About 3 kg of electrical units hang under an arm-training table on this carrier, wired on the bench and then screwed up against three 40 mm wide cross members at y = −60, 124 and 326 mm (x from the centre line), with M4 threads at x = ±385 in each and ±145 in the last. It needs M4 threads from below at x = −225 (y 164, 300), −240 (−29, 93), −374 (184, 296), 365 (−19, 83), 345 (198, 266), −315 (±26), −365 (−34, 38), 195.5 and 304.5 (25), ±145 (7, 57), and at ±41, ±26 about (0, 232) and (250, 232); M3 at ±40, ±45 about (125, 232); M4 passages at ±145 (−60, 124); and four earth studs. A 230 × 224 mm plate centred at (0, 32) lies at its level, mains tabs rise at (250, 232), and 300 are built yearly.

This is a flat hole pattern with a light load, so I use one laser-cut sheet, 810 × 426 × 2 mm, without bends. The cross members stiffen it at three lines. Galvanised steel needs no coating and gives the earth studs a conductive base.

Two millimetres is too thin for M4 threads, so clinch nuts are pressed in from above. All of them fall between the cross members, where their bodies have room. The screws then go in from below, and a unit can be changed with the tray in place.

A notch 260 mm wide, open to the front, clears the plate in the middle by 15 mm at each side and 4 mm behind. Once lowered about 30 mm, so that its nuts and the mains leads pass under the cross members, the tray can therefore slide out rearward instead of being threaded over.

Round the mains tabs there is a 100 × 34 mm window, which keeps sheet metal away from live parts and lets their leads pass. All outline corners have a 6 mm radius.

CAD program (build123d, mm):

```python
"""Tray; built with its underside on z = 0, which hangs at TRAY_Z in the table."""

from build123d import *

HIGH = (Align.CENTER, Align.CENTER, Align.MAX)
INLET_AT, PORT_AT = (250, 232), (0, 232)
COLUMN_Y = 32
CLEAR = {3: 3.4, 4: 4.5, 5: 5.5, 6: 6.6, 8: 9}
MEMBER = 40
MEMBER_TOP = -18
MEMBER_YS = (-275, -60, 124, 326)
MEMBER_LOW = MEMBER_TOP - MEMBER
COLLAR_SCREW_X = 145
TRAY_SCREW_X = 385
HEAD_PLATE_W = 230
HEAD_PLATE_D = MEMBER_YS[2] - MEMBER_YS[1] + MEMBER
TRAY_T, TRAY_X, TRAY_NOTCH = 2, 405, (HEAD_PLATE_W + 30, HEAD_PLATE_D + 8)  # it slides out past the head plate
TRAY_Z, TRAY_FRONT, TRAY_REAR = MEMBER_LOW - TRAY_T, MEMBER_YS[1] - MEMBER / 2, MEMBER_YS[3] + MEMBER / 2
TRAY_SCREWS = [(s * TRAY_SCREW_X, y) for s in (-1, 1) for y in MEMBER_YS[1:]] + [(s * COLLAR_SCREW_X, MEMBER_YS[3]) for s in (-1, 1)]
COLLAR_INNER, COLLAR_OUTER = ([(a * COLLAR_SCREW_X, COLUMN_Y + b * y) for a in (-1, 1) for b in (-1, 1)] for y in (25, MEMBER_YS[2] - COLUMN_Y))  # on the tray, and under the members
PANEL_SCREWS = [(x, y) for x in (-41, 41) for y in (-26, 26)]
INLET_WINDOW = (100, 34)  # in the tray, round the mains tabs and their insulated receptacles
UNITS = {  # size, and x, y and turn of each
    "Servo supply": ((225, 124, 41), (-225, 232, 180)),
    "Logic supply": ((159, 97, 30), (250, 25, -90)),
    "Servo drive": ((77, 110, 31), (-240, 32, 0)),
    "Lift controller": ((52, 100, 30), (-374, 240, 180)),
    "Safety relay": ((45, 90, 27), (365, 32, 0)),
    "Mains filter": ((42, 56, 26), (345, 232, 180)),
    "Resistor fuse": ((22, 40, 16), (-315, 0, 0)),
    "Braking resistor": ((30, 60, 15), (-365, 2, 0)),
}
EAR = 6  # a unit's screws stand this far beyond its ends
BOARD_AT = (125, 232)
BOARD_HOLES = [(x, y) for x in (-40, 40) for y in (-45, 45)]
CLINCH = {3: (4.2, 6.3, 1.5), 4: (5.4, 7.9, 2)}  # self-clinching nuts: hole, body across and high
EARTH_STUDS = [(182, 232, 0), (300, 280, 180), (172, 30, 180), (-396, 96, 180)]  # x, y and turn under the tray: for inlet, inlet panel, head plate and beam


def bore(d, depth):
    """A hole below each of the current locations."""
    Cylinder(d / 2, depth, align=HIGH, mode=Mode.SUBTRACT)


def level(points, z):
    return [(x, y, z) for x, y in points]


def hung(x, y, turn=0):
    """Upside down under the tray; with no turn, its y points to the rear."""
    return Pos(x, y, TRAY_Z) * Rot(0, 0, turn) * Rot(0, 180, 0)


def ears(size, at=(0, 0)):
    return [(at[0], at[1] + s * (size[1] / 2 + EAR)) for s in (-1, 1)]


UNIT_PLACES = {name: [hung(*at) for at in places] for name, (_, *places) in UNITS.items()}
UNIT_SCREWS = [(p.X, p.Y) for name, places in UNIT_PLACES.items() for place in places for at in ears(UNITS[name][0]) for p in [(place * Pos(*at)).position]]
RECESS_SCREWS = [(px + x, py + y) for px, py in (INLET_AT, PORT_AT) for x, y in PANEL_SCREWS]
BOARD_SCREWS = [(BOARD_AT[0] + x, BOARD_AT[1] + y) for x, y in BOARD_HOLES]

with BuildPart() as tray:
    with BuildSketch() as plan:
        with Locations((0, (TRAY_FRONT + TRAY_REAR) / 2)):
            Rectangle(2 * TRAY_X, TRAY_REAR - TRAY_FRONT)
        with Locations((0, COLUMN_Y)):
            Rectangle(*TRAY_NOTCH, mode=Mode.SUBTRACT)
        with Locations(INLET_AT):
            Rectangle(*INLET_WINDOW, mode=Mode.SUBTRACT)
        fillet(plan.vertices(), 6)
    extrude(amount=TRAY_T)
    for d, places in ((CLEAR[4], TRAY_SCREWS + COLLAR_OUTER), (CLINCH[4][0], UNIT_SCREWS + RECESS_SCREWS + COLLAR_INNER), (CLINCH[3][0], BOARD_SCREWS), (4, [at[:2] for at in EARTH_STUDS])):
        with Locations(*level(places, TRAY_T)):
            bore(d, TRAY_T)

result = tray.part
```
